We need the centre section of a sealed joint actuator. It carries the motor and drive board, and joins the two outer case sections. Zero is its front end.

The case seams lie at 9.5 and 14.5 mm. Both neighbours are 60 mm outside, bored 56 for 5.4 mm from the seam and 55.4 beyond, which in the rear one narrows to 53 at 9.7 mm from the seam, each with six radial M2 screws 3.5 mm from the seam.

In front is a ring gear, 50 mm across, ending at 3.1, with six M3 heads (5.5 x 3) on 44, midway between the case screws. A 17 x 26 x 5 bearing sits from 2.7 to 7.7 and takes about 34 N forward. The stator, 42 x 9, starts at 9.9; its coils stand out 2.2 mm at each end, between radii 14.8 and 19, and a 4.8 mm lug at radius 20.5, its front face at 20.6, midway between two case screws and 15 degrees from a board screw, carries its wires rearward. The board, 52 mm across, rests at 24.8 on four M2 on 46.4, and must shed heat.

Outside is sea water at 30 bar; inside must stay dry. Build rate: 300 a year.

Bearing and gear must run true to each other, so the gear's 50.01 mm bore, the front spigot and the bearing seat are turned in one chucking. The material is 6061-T6, which carries heat to the wet 5 mm band, with hard anodising for the sea.

Each spigot has a pilot and an O-ring groove. The M2 holes are wet, so they end blind in thick metal, with 1.7 mm left in the front row and 2.4 in the rear.

A wall between gear and motor holds the bearing against a 1 mm lip. The gear's thrust pulls it off that lip, so a groove 1.5 mm wide holds retaining compound between two centring lands. Six pockets clear the gear's screw heads in any of the six positions. Behind the wall, an annular recess leaves 0.5 mm to the coils.

The stator is bonded into 42.05 mm, with a keyway for its lug. Four lands 0.8 mm high carry the board, and curved seats between them take heat pads.

The model, in CadQuery:

```python
"""Middle ring. Carries the motor and the board, which come out with it, and centres on the ring gear's rim. Its wall holds the shaft's
fixed bearing and keeps the grease in the gear. The radial holes are wet: they are blind, and end in solid metal."""

import math
import cadquery as cq

SLIP = 0.04
BEARING_PRESS = 0.01
BOND = 0.05
LOCATE = 0.01  # the pilots that centre the gear, H6/h5
COAT = 0.04  # what hard anodising adds to a diameter; the dry seats of bought rings are masked
EDGE, LEAD = 0.2, 0.3  # broken edge, lead-in chamfer
PITCH = {2: 0.4, 2.5: 0.45, 3: 0.5, 8: 1, 11: 0.5, 25: 0.5, 42: 0.75}
DRILL_PAST, DRILL_POINT = 0.8, 140  # blind holes beyond tap or reamer
BODY_D = 60
DISC_T = 5
DISC_GAP = 0.5
HOUSING_L = 47.5
BAND_L = 5
CASE_SCREWS, CASE_M, SEAM_TO_SCREW = 6, 2, 3.5
CASE_THREAD_DEPTH = 3.7
CASE_DRILL_PAST = 1.5 * PITCH[CASE_M]  # these holes are wet, and keep all the floor they can
CASE_RING = (52.5, 1.5)
GROOVE = {1: (0.75, 1.5), 1.5: (1.15, 2)}
SPIGOT_D, SPIGOT_L, PILOT_L, SEAL_BORE_D, GROOVE_LAND, END_GAP = 56, 9.5, 5, 55.4, 1, 0.2
HOLDER_L = 7.5
ROLLER = (25, 41, 8)
CLAMP_T = 2
SHIM_T = 0.1
GEAR_D = 50
GEAR_W = 6
CUP_L = 22.5
CUP_TO_GEAR = 17.5
GEAR_SCREWS = (44, 6, 30)
GEAR_M = 3
WAVE_REAR_HUB = (19.4, 0.6)
HEAD_POCKETS, HEAD_POCKET_SPAN, HEAD_GAP, POCKET_FLOOR = (GEAR_SCREWS[0] - 0.1, *GEAR_SCREWS[1:]), 6, 0.3, 0.8  # for the gear screws
ARC_SLOT_W = 6
BALL = (17, 26, 5)
BALL_SHOULDER_D = 23
BOSS_D = 28.6
LIP_T = 1
BOND_GROOVE_D, BOND_GROOVE_W = BALL[1] + 2 * BOND, 1.5  # holds the 6803's retaining compound, between two lands that centre it
STATOR_D = 42
STACK_L = 9
END_TURN = 2.2
LEAD_RING = (32, 38.6, 1)
LUG_R = 20.5
LUG_ANGLE = 330
LUG_SLOT_D = 5
RING_ROOM_D, COIL_GAP = 40, 0.5
DRIVE_D = 52
BOARD_SCREWS = (46.4, 4, 45)
BOARD_M = 2
BOARD_THREAD_DEPTH = 4.1
PAD_BAYS, PAD_BAY_SPAN = ((STATOR_D + DRIVE_D) / 2, BOARD_SCREWS[1], 0), 62  # between the lands that carry the board
PADS = (BOARD_SCREWS[0], *PAD_BAYS[1:])
PAD_SPAN = 36
PAD_SEAT_W = 3
LAND_H = 0.8
PAD_SQUEEZED = 1.2
HOUSING_X = DISC_T + DISC_GAP
SEAM_X = HOUSING_X + HOUSING_L
RING_X, RING_L = SEAM_X - SPIGOT_L, 2 * SPIGOT_L + BAND_L
ROLLER_X = HOUSING_X + HOLDER_L
CLAMP_X = ROLLER_X + ROLLER[2]
CUP_X = CLAMP_X + CLAMP_T + SHIM_T
GEAR_X = CUP_X + CUP_TO_GEAR
REAR_BALL_X = CUP_X + CUP_L + WAVE_REAR_HUB[1]
WALL_X, POCKET_X = GEAR_X + GEAR_W + END_GAP, GEAR_X + GEAR_W + GEAR_M + HEAD_GAP
STATOR_X = POCKET_X + POCKET_FLOOR + COIL_GAP + END_TURN
LUG_X = STATOR_X + STACK_L + END_TURN - LEAD_RING[2] / 2
DRIVE_X = RING_X + RING_L + LAND_H


def polar(r, angle):
    return r * math.cos(math.radians(angle)), r * math.sin(math.radians(angle))


def point_length(d):
    return d / 2 / math.tan(math.radians(DRILL_POINT / 2))


def o_ring_groove(bore, ring, z):
    """Root diameter, start and width of the groove whose ring seals in that bore."""
    depth, width = GROOVE[ring[1]]
    return bore - 2 * depth, z, width


WET_SLIP = SLIP + 2 * COAT
SPIGOT_LAND_D, SPIGOT_PILOT_D = SEAL_BORE_D - WET_SLIP - SLIP, SPIGOT_D - WET_SLIP
SPIGOT = [(SPIGOT_LAND_D, 0, LEAD), (SPIGOT_LAND_D, SPIGOT_L - PILOT_L - LEAD), (SPIGOT_PILOT_D, SPIGOT_L - PILOT_L), (SPIGOT_PILOT_D, SPIGOT_L),
          (BODY_D, SPIGOT_L, EDGE)]
WALL_FRONT, LIP_Z, STATOR_Z, LAND_Z = WALL_X - RING_X, REAR_BALL_X + BALL[2] - RING_X, STATOR_X - RING_X, DRIVE_X - RING_X
WALL_REAR, HEAD_POCKET_DEPTH, LUG_SLOT_DEPTH = LIP_Z + LIP_T, POCKET_X - WALL_X, DRIVE_X - LUG_X + COIL_GAP
COIL_POCKET = WALL_REAR - (POCKET_X + POCKET_FLOOR - RING_X)
RING = ([*SPIGOT, *[(d, RING_L - z, *edge) for d, z, *edge in reversed(SPIGOT)], (DRIVE_D, RING_L), (DRIVE_D, LAND_Z, EDGE)],
        [(GEAR_D + LOCATE, 0, LEAD), (GEAR_D + LOCATE, WALL_FRONT), (BALL[1] - BEARING_PRESS, WALL_FRONT, LEAD), (BALL[1] - BEARING_PRESS, LIP_Z),
         (BALL_SHOULDER_D, LIP_Z), (BALL_SHOULDER_D, WALL_REAR, EDGE), (RING_ROOM_D, WALL_REAR), (RING_ROOM_D, STATOR_Z),
         (STATOR_D + BOND, STATOR_Z), (STATOR_D + BOND, LAND_Z, LEAD)])
RING_GROOVES = [o_ring_groove(SEAL_BORE_D - 2 * COAT, CASE_RING, z) for z in (GROOVE_LAND, RING_L - GROOVE_LAND - GROOVE[CASE_RING[1]][1])]
RING_BOND_GROOVE = (BOND_GROOVE_D, (WALL_FRONT + LIP_Z - BOND_GROOVE_W) / 2, BOND_GROOVE_W)
RING_SCREW_ROWS = (SPIGOT_L - SEAM_TO_SCREW, SPIGOT_L + BAND_L + SEAM_TO_SCREW)


def level(z):
    return cq.Workplane("XY", origin=(0, 0, z))


def hole_circle(pattern, z=0):
    d, count, first = pattern
    return [(*polar(d / 2, first + k * 360 / count), z) for k in range(count)]


def arc_slots(pattern, span, width, z=0):
    """The outlines of curved slots round a circle, each so many degrees long between the centres of its ends."""
    d, count, first = pattern
    inner, outer = (d - width) / 2, (d + width) / 2
    slots = level(z)
    for k in range(count):
        middle = first + k * 360 / count
        start, end = middle - span / 2, middle + span / 2
        start_tip, end_tip = [
            tuple(c + t for c, t in zip(polar(d / 2, angle), polar(width / 2, angle + turn)))
            for angle, turn in ((start, -90), (end, 90))
        ]
        slots = (
            slots.moveTo(*polar(outer, start))
            .threePointArc(polar(outer, middle), polar(outer, end))
            .threePointArc(end_tip, polar(inner, end))
            .threePointArc(polar(inner, middle), polar(inner, start))
            .threePointArc(start_tip, polar(outer, start))
            .close()
        )
    return slots


def screw_row(r, z):
    """Planes that face outward at each radial case screw."""
    return [cq.Plane(origin=(*polar(r, a), z), xDir=(0, 0, 1), normal=(*polar(1, a), 0)) for a in range(0, 360, 360 // CASE_SCREWS)]


def chamfered(outside, inside):
    """Both sides of a section as plain (diameter, z) points, with their chamfers cut."""
    sides = []
    for side, other in ((outside, inside), (inside, outside)):
        points = []
        for before, (d, z, *edge), after in zip([other[0], *side], side, [*side[1:], other[-1]]):
            if not edge:
                points.append((d, z))
                continue
            for to in (before, after):
                on_face = math.isclose(to[1], z, abs_tol=1e-6)
                points.append((d + math.copysign(2 * edge[0], to[0] - d), z) if on_face else (d, z + math.copysign(edge[0], to[1] - z)))
        sides.append(points)
    return sides


def turned(outside, inside):
    """The piece revolved from a half section."""
    outer, inner = chamfered(outside, inside)
    points = [(d / 2, z) for d, z in outer + inner[::-1]]
    return cq.Workplane("XZ").polyline(points).close().revolve(360, (0, 0, 0), (0, 1, 0))


def core_size(d):
    """The drill before a tap or a reamer."""
    return d - PITCH[d] if d in PITCH else round(d - 0.2, 1)


def blind_hole(d, depth, past=DRILL_PAST):
    """The room of a tapped or reamed blind hole, with the drilled hole and its point under it."""
    core, bottom = core_size(d), -depth - past
    return turned([(core, bottom), (core, -depth), (d, -depth), (d, 0)], [(0, bottom - point_length(core)), (0, 0)])


ring = turned(*RING)
for root, z, width in RING_GROOVES:
    ring = ring.cut(level(z).circle(BODY_D).circle(root / 2).extrude(width))
root, z, width = RING_BOND_GROOVE
ring = ring.cut(level(z).circle(root / 2).extrude(width))

ring = ring.cut(arc_slots(HEAD_POCKETS, HEAD_POCKET_SPAN, ARC_SLOT_W, WALL_FRONT).extrude(HEAD_POCKET_DEPTH))
ring = ring.cut(level(WALL_REAR).circle(RING_ROOM_D / 2).circle(BOSS_D / 2).extrude(-COIL_POCKET))  # room for the end turns
ring = ring.cut(arc_slots(PAD_BAYS, PAD_BAY_SPAN, ARC_SLOT_W, LAND_Z).extrude(-LAND_H))
ring = ring.cut(arc_slots(PADS, PAD_SPAN, PAD_SEAT_W, LAND_Z).extrude(-PAD_SQUEEZED))
# keyway for the stator's lug
ring = ring.cut(level(LAND_Z).center(*polar(LUG_R, LUG_ANGLE)).circle(LUG_SLOT_D / 2).extrude(-LUG_SLOT_DEPTH))

board_hole = blind_hole(BOARD_M, BOARD_THREAD_DEPTH)
for place in hole_circle(BOARD_SCREWS, LAND_Z):
    ring = ring.cut(board_hole.translate(place))

case_hole = blind_hole(CASE_M, CASE_THREAD_DEPTH, CASE_DRILL_PAST).val()
for z in RING_SCREW_ROWS:
    for plane in screw_row(SPIGOT_D / 2, z):
        ring = ring.cut(cq.Workplane(obj=case_hole.moved(plane.location)))

result = ring
```
